A suction cup rides on a sprung rod that slides 22 mm through this bearing. Heights are from the top of the steel shelf that carries it.

- Shelf: 1.9 mm thick, with a 10.2 mm hole and flat room 22 mm across.
- Rod: 6.95 mm in diameter above a shoulder and 4.95 mm below it. The shoulder's outer edge has a 0.6 mm chamfer at 45 degrees. With the rod out, the shoulder is at +0.5 mm. The bearing must stop the shoulder after 22 mm.
- Tail: 7.5 mm across, screwed to the rod's lower end. With the rod out, its face is at -25 mm and must be stopped there.
- Spring: 9 mm outside and 7.8 mm inside, standing on the bearing at +7 mm with 4 to 7 N.
- Side load: 4.7 N on the rod, 82 mm above the spring's seat.
- Food-grade grease only, renewed without taking the rod out.
- 2,000 a year.

This piece is bearing, two stops and spring seat in one. Free-cutting brass C360 runs well against a steel rod and turns quickly, so it is turned from bar.

It is 32 mm long, from the spring's seat at +7 to the tail's stop at -25 mm. An M10 x 1 thread runs its whole length, so two thin nuts can clamp it to the shelf.

The upper bore is 7 mm, except for its last 0.5 mm, which the reamer leaves at 6.8 mm; there the rod's chamfer is at most 6.75 mm across and clears it. At the bottom a 5 mm land, 3.5 mm long, guides the thin part of the rod, and its upper face at -21.5 mm stops the shoulder after 22 mm. The rod is thus held at both ends of the bush, which limits the side load to about 13 N below and 18 N above. Both bores are reamed in one chucking, to keep them in line.

A 1.5 mm side hole just above the land takes the grease and lets the space under the shoulder breathe.

CAD program (build123d, mm):

```python
"""Bush."""

from build123d import *

BUSH_M = 10
BUSH_TOP = 7
BUSH_L = 32
BUSH_BORE, LAND_BORE, LAND_L, BUSH_PILOT, REAM_SHORT = 7, 5, 3.5, 6.8, 0.5
BUSH_END = BUSH_TOP - BUSH_L
VENT_D, VENT_Z = 1.5, BUSH_END + LAND_L + 2  # takes the grease, and lets the room under the rod's shoulder breathe


def half_section(points):
    """A turned piece's outline (radius, z), in the XZ plane."""
    return Plane.XZ * Face(Wire.make_polygon([(r, z, 0) for r, z in points]))


land = BUSH_END + LAND_L
with BuildPart() as bush:
    revolve(half_section([(LAND_BORE / 2, BUSH_END), (BUSH_M / 2 - 0.6, BUSH_END), (BUSH_M / 2, BUSH_END + 0.6),
                          (BUSH_M / 2, BUSH_TOP - 0.6), (BUSH_M / 2 - 0.6, BUSH_TOP), (BUSH_BORE / 2 + 0.3, BUSH_TOP),
                          (BUSH_BORE / 2, BUSH_TOP - 0.3), (BUSH_BORE / 2, land + REAM_SHORT),
                          (BUSH_PILOT / 2, land + REAM_SHORT), (BUSH_PILOT / 2, land), (LAND_BORE / 2, land)]), Axis.Z)
    with Locations(Plane((0, BUSH_M / 2, VENT_Z), z_dir=(0, 1, 0))):
        Hole(VENT_D / 2, BUSH_M / 2)

result = bush.part
```
